Each switch has two of these pins, so 20,000 a year. A pin joins a crank to a spring's guide rod and also pushes a driver plate. Distances run along the pin from the middle of the rod.

- Crank: a boss with a 5.0 mm hole from -1.2 to -19.8 mm, in which the pin must stay fast.
- Guide rod: 2 mm thick, 5.95 mm hole. It swings through 127° on the pin and pushes with up to 283 N. It must not wander along the pin.
- Spring round the rod: 14 mm wide, starting 4.6 mm from the pin's axis.
- Driver plate: from 8 to 11 mm, with a slot 5.9 mm wide in which the pin first runs free. If a contact welds, 14 N m is shared by two pins at 16 mm radius: 440 N each.
- Housing wall: at 14 mm.

Greased, in a dry cabinet.

One pin does three jobs along its length: a press fit, a pivot and a finger for the driver. It is cold headed from 23MnB4 wire, which forms the collar in one blow and wastes no metal, then hardened and tempered to the strength of class 8.8 and zinc plated.

The shank is 5.05 mm and is pressed 10 mm into the crank's hole. A 5.8 mm step stops it against the boss and is the rod's pivot. The step is 2.4 mm long for a 2 mm rod, so the rod swings freely.

An 8 mm collar keeps the rod on. Its 4 mm radius stays 0.6 mm clear of the spring's end.

The far end is 5.05 mm again, so it has room in the driver's slot, and it reaches 0.5 mm past the plate. A welded contact bends the pin most at the boss: 440 N × 10.7 mm on a 5.05 mm section is about 370 MPa. Soft from the header, the pin could yield at about that stress and stay bent; at class 8.8 it yields at 640 MPa, 1.7 times as much. That calls for hardened steel and for a test.

The part in CadQuery (millimetres):

```python
"""Crank pin."""

import cadquery as cq

PIN_D = 5.05
PIN_STEP = 5.8
PIN_IN = 11.2
PIN_OUT = 11.5
ROD_T = 2
COLLAR_X = ROD_T / 2 + 0.2
PIN_PROFILE = [(0, -PIN_IN), (PIN_D / 2 - 0.4, -PIN_IN), (PIN_D / 2, 0.8 - PIN_IN), (PIN_D / 2, -COLLAR_X), (PIN_STEP / 2, -COLLAR_X), (PIN_STEP / 2, COLLAR_X), (3.7, COLLAR_X),
               (4, COLLAR_X + 0.3), (4, COLLAR_X + 1.7), (3.7, COLLAR_X + 2), (PIN_D / 2, COLLAR_X + 2), (PIN_D / 2, PIN_OUT - 0.4), (PIN_D / 2 - 0.4, PIN_OUT), (0, PIN_OUT)]

pin = cq.Workplane("XZ").polyline(PIN_PROFILE).close().revolve(360, (0, 0, 0), (0, 1, 0))

result = pin
```
